A toy puppy's left ear hangs from its head and swings outward by 25°; this piece is its rear half, and 100,000 a year are needed. Measured from the pivot, in mm outward and up, the ear's front half meets it at a flat seam with two 4.4 mm bosses at (14.7, 1.4) and (23.4, -29.2), each with a 3.5 mm spigot 0.9 mm high, while the head offers a slot 5.85 mm deep behind the seam, whose lower face rises outward at 6° and whose upper face at 31°, each 3.8 mm off the pivot, to limit the swing, and beyond it a round socket of about 6.5 mm. A child may pull the whole ear with 70 N square to it at the lower boss, and half of that falls on this half.

The pull sets the size of the tab that enters the head. Half of 70 N at 37 mm is 1.3 N m. The tab's half is 7.6 mm high and 5.6 mm deep, cored to 2.2 mm walls, with a section modulus of about 51 mm³: 25 MPa, against some 40 MPa at which ABS yields. A 6.3 mm pin on the tab, 3.5 mm long and also cored, turns in the socket.

The ear itself is a 1.5 mm shell, injection moulded in ABS. Such a thin skin would tear at the tab, so a 6.4 mm wide root runs from the tab to the upper screw's boss, and two webs tie that boss to the far wall.

Wells from behind take two 2 × 6 mm tapping screws, out of sight from the front. A 0.25 mm chamfer along the seam turns any small mismatch into a groove.

CAD program (CadQuery, mm):

```python
"""Left ear back. x runs outward, y up and z forward, with the seam at z = 0; the pivot is at (25.2, 53.6), not at the origin."""

import math
import cadquery as cq

THIN = 1.5
DRAFT, PIN_DRAFT = 1, 0.6
FAR = 45  # beyond every skin
EAR = [(11.8, 48.6, 48.6, 0, 0), (16, 43.5, 54.2, 11, 13.8), (22, 42.2, 55.7, 14.8, 18.3), (30.5, 40.6, 55.4, 17, 19.7), (42, 37.8, 52.7, 17.7, 15.8), (50, 35.2, 49.4, 17.2, 11.8), (56, 33.3, 46.2, 14.7, 9.3), (61.8, 36.6, 36.6, 0, 0)]
WELL_D, WELL_BOSS_D, SEAT = 4.05, 6.2, 2.4
BOSS_D, CLEAR_D, SPIGOT_D, SPIGOT_H = 4.4, 2.3, 3.5, 0.9
EAR_SCREWS = [(39.9, 55), (48.6, 24.4)]
EAR_PIVOT = (25.2, 53.6)
TAB_WAY, TAB_L, TAB_W, TAB_HALF, TAB_WALL, EAR_PIN_D, EAR_PIN_L = 6, 12, 7.6, 5.6, 2.2, 6.4, 3.5  # for a pull of 70 N on the ear
EAR_GROOVE = 0.25  # along the seam, on each half
EAR_WEBS, TAB_ROOT = (40, -35), 6.4  # they tie the upper screw's boss to the far wall, and the tab to that boss


def lean(height, draft=DRAFT):
    return abs(height) * math.tan(math.radians(draft))


def pin(at, tip, root, d, draft=PIN_DRAFT):
    """A boss or a cored hole along z: d across at its tip, wider by the draft at its root."""
    place, length = cq.Location(cq.Plane((*at, tip), (1, 0, 0), (0, 0, root - tip))), abs(root - tip)
    solid = cq.Solid.makeCone(d / 2, d / 2 + lean(length, draft), length) if draft else cq.Solid.makeCylinder(d / 2, length)
    return solid.moved(place)


def taper(a, b):
    """The flat-faced solid between two polygons."""
    sides = [(a[k - 1], a[k], b[k], b[k - 1]) for k in range(len(a))]
    faces = [cq.Face.makeFromWires(cq.Wire.makePolygon(points, close=True)) for points in (a, b, *sides)]
    return cq.Solid.makeSolid(cq.Shell.makeShell(faces))


def corners(x0, x1, y0, y1, z, grow=0):
    return [(x0 - grow, y0 - grow, z), (x1 + grow, y0 - grow, z), (x1 + grow, y1 + grow, z), (x0 - grow, y1 + grow, z)]


def block(x0, x1, y0, y1, tip, root, draft=DRAFT):
    """A rib or a pocket along z, of these sizes at its tip."""
    return taper(corners(x0, x1, y0, y1, tip), corners(x0, x1, y0, y1, root, lean(root - tip, draft)))


def ring(points):
    """The smooth closed curve through the points, in two halves."""
    half = len(points) // 2
    way = lambda k: ((points[k + 1] - points[k - 1]) * 8 - (points[k + 2] - points[k - 2])) / 12
    return cq.Wire.assembleEdges([
        cq.Edge.makeSpline((points * 2)[k:k + half + 1], tangents=[way(k), way(half - k)], parameters=list(range(half + 1)), scale=False)
        for k in (0, half)
    ])


def quarter(angle, fullness):
    """A point of the unit superellipse."""
    c, s = math.cos(math.radians(angle)), math.sin(math.radians(angle))
    size = (abs(c) ** fullness + abs(s) ** fullness) ** (1 / fullness)
    return c / size, s / size


def blend(xs, values, x):
    """The smooth curve through the values, which never overshoots them."""
    rates = [(b - a) / (v - u) for a, b, u, v in zip(values, values[1:], xs, xs[1:])]
    slopes = [1.3 * rates[0], *(2 * p * q / (p + q) if p * q > 0 else 0 for p, q in zip(rates, rates[1:])), 1.3 * rates[-1]]
    k = max(i for i in range(len(rates)) if i == 0 or xs[i] <= x)
    h = xs[k + 1] - xs[k]
    t = (x - xs[k]) / h
    return (1 + 2 * t) * (1 - t) ** 2 * values[k] + t * (1 - t) ** 2 * h * slopes[k] + t * t * (3 - 2 * t) * values[k + 1] + t * t * (t - 1) * h * slopes[k + 1]


def limb(rows, fullness, inset=0, around=28, rings=30):
    """A skin along y through rows; a row without size is a round end. With inset, the room inside it."""
    ys = [r[0] for r in rows]
    middles, squares = [(r[1] + r[2]) / 2 for r in rows], [[((r[2] - r[1]) / 2) ** 2 for r in rows], [r[3] ** 2 for r in rows], [r[4] ** 2 for r in rows]]

    def point(y, angle):
        half, behind, before = (math.sqrt(max(blend(ys, s, y), 0)) for s in squares)
        c, s = quarter(angle, fullness)
        return cq.Vector(blend(ys, middles, y) + half * c, y, s * (before if s > 0 else behind))

    fine = [ys[0] + (ys[-1] - ys[0]) * (1 - 0.9994 * math.cos(math.pi * k / 400)) / 2 for k in range(401)]
    run = [0]
    for a, b in zip(fine, fine[1:]):
        run.append(run[-1] + max((point(b, t) - point(a, t)).Length for t in (0, 90, 180, 270)))
    levels, meridians = [blend(run, fine, run[-1] * k / (rings - 1)) for k in range(rings)], []
    for angle in (360 * i / around - 135 for i in range(around)):
        normal = lambda y: (point(y + 0.01, angle) - point(y - 0.01, angle)).cross(point(y, angle + 1) - point(y, angle - 1)).normalized()
        meridians.append(list(zip(*[(point(y, angle) - normal(y) * inset).toTuple() for y in levels])))
    levels = [sum(column) / around for column in zip(*(m[1] for m in meridians))]
    return cq.Solid.makeLoft([
        ring([cq.Vector(blend(y, x, at), at, blend(y, z, at)) for x, y, z in meridians])
        for at in (levels[1:-1] if inset else levels)
    ])


def well(at):
    """Well, clearance hole and spigot seat of a screw whose head lies toward the back."""
    return [pin(at, -SEAT, -FAR, WELL_D, 0.5), pin(at, 0, -2 * SEAT, CLEAR_D, 0),
            pin(at, -(SPIGOT_H + 0.1), 1, SPIGOT_D + 0.12, 3)]


def web(at, to_wall, d):
    """A web that ties a boss to the wall in the direction to_wall."""
    return block(0, 12, -0.3 * d, 0.3 * d, 1, -FAR, PIN_DRAFT).moved(cq.Location((*at, 0), (0, 0, 1), to_wall))


def ear_form(inset):
    return limb(EAR, 2.15, inset, rings=22)


def make_left_ear_back():
    """The back of the left ear, with its half of the tab and one pivot pin."""
    tab = cq.Location((*EAR_PIVOT, 0), (0, 0, 1), TAB_WAY)

    room = cq.Workplane(obj=ear_form(THIN))
    for at in EAR_SCREWS:
        room = room.cut(pin(at, 1, -FAR, WELL_BOSS_D))
    for to_wall in EAR_WEBS:
        room = room.cut(web(EAR_SCREWS[0], to_wall, BOSS_D - 1))
    room = room.cut(block(0, math.dist(EAR_PIVOT, EAR_SCREWS[0]), -TAB_ROOT / 2, TAB_ROOT / 2, 1, -FAR).moved(tab))

    slim = lean(TAB_HALF)
    arm = taper(corners(0, TAB_L, -TAB_W / 2, TAB_W / 2, -TAB_HALF, -slim), corners(0, TAB_L, -TAB_W / 2, TAB_W / 2, 0))
    ear = (
        cq.Workplane(obj=ear_form(0))
        .cut(cq.Workplane("XY").box(4 * FAR, 4 * FAR, FAR, centered=(True, True, False)))
        .faces(">Z").edges().chamfer(EAR_GROOVE)
        .union(arm.moved(tab))
        .union(pin(EAR_PIVOT, -TAB_HALF, 0, TAB_W + 0.4 - 2 * slim, DRAFT))
        .union(pin(EAR_PIVOT, -(TAB_HALF + EAR_PIN_L), -1, EAR_PIN_D - 0.1))
        .cut(room)
        .cut(block(-1.5, TAB_L - 1.5, TAB_WALL - TAB_W / 2, TAB_W / 2 - TAB_WALL, -(TAB_HALF - TAB_WALL), 1).moved(tab))
        .cut(pin(EAR_PIVOT, -(TAB_HALF + EAR_PIN_L - TAB_WALL), 0, EAR_PIN_D - 2 * TAB_WALL))
    )
    for at in EAR_SCREWS:
        for hole in well(at):
            ear = ear.cut(hole)
    return ear


result = make_left_ear_back()
```
